This rod passes the thumb's push from a pipette's button to its piston, and its upper limit sets the volume drawn. Measured from its lower end at rest, the lower face of a hollow screw, 5.4 mm across with a 2.8 mm bore, lies 32 mm up; the rod slides through the screw's whole 50.5 mm and must stop against that face. Below the screw it moves inside a bore of at least 5.6 mm.

At the top, a plastic button has a blind hole 2.42 mm across from 98.3 to 104.5 mm and must never work loose. At the bottom, a sprung holder with a 2.8 mm socket pushes up against the rod's end. The stroke is 15.2 mm, many hundred times a day, and a careless thumb gives 30 N. It is autoclaved. Quantity: 20,000 a year.

Straight, smooth and rustproof at low effort means hard-drawn 304 wire, 2.5 mm across and 104.5 mm long. That leaves 0.15 mm a side in the screw. Under 30 N it carries 6 MPa, and even with its lower 47 mm standing free at full stroke it would take about 400 N to buckle.

The stop is a collar upset from the wire itself, 4.2 mm across and 1 mm thick, with its upper face at exactly 32 mm. Being one piece with the rod, it can't creep and change the volume. At 1.7 wire diameters it can be headed without cracking, and turning the rod from 4.2 mm bar would waste most of the metal.

The top is knurled for the button and is 0.08 mm larger than its hole, so a press fit holds it. Both ends are chamfered 0.25 mm, which leads the rod into screw, button and holder.

The model, in FreeCAD:

```python
"""Plunger rod, drawn upright from its lower end. The knurl that is rolled on its top end is drawn plain.

A size that ends in _Z is a height above the foot of the pipette's handle, where the rod's lower end is at 17.
"""

import FreeCAD as App
import Part
from FreeCAD import Vector

SCREW_Z = 49
ROD_D, ROD_Z, ROD_TOP_Z = 2.5, 17, 121.5
STOP_T = 1  # thickness of the collar
PLUNGER_ROD = (ROD_D, ROD_TOP_Z - ROD_Z, 4.2, SCREW_Z - ROD_Z)  # diameter, length, collar and the height of its stop face


def section(*points):
    """A face to revolve about z, from (radius, height) points."""
    vectors = [Vector(r, 0, z) for r, z in points]
    return Part.Face(Part.makePolygon(vectors + vectors[:1]))


def rod_profile(d, length, collar, stop):
    r, point = d / 2, 0.25
    return [(0, 0), (r - point, 0), (r, point), (r, stop - STOP_T), (collar / 2 - 0.2, stop - STOP_T), (collar / 2, stop - STOP_T + 0.2), (collar / 2, stop - 0.2), (collar / 2 - 0.2, stop),
            (r, stop), (r, length - point), (r - point, length), (0, length)]


sizes = PLUNGER_ROD

rod = section(*rod_profile(*sizes)).revolve(Vector(0, 0, 0), Vector(0, 0, 1), 360)

result = rod
Part.show(result)
```
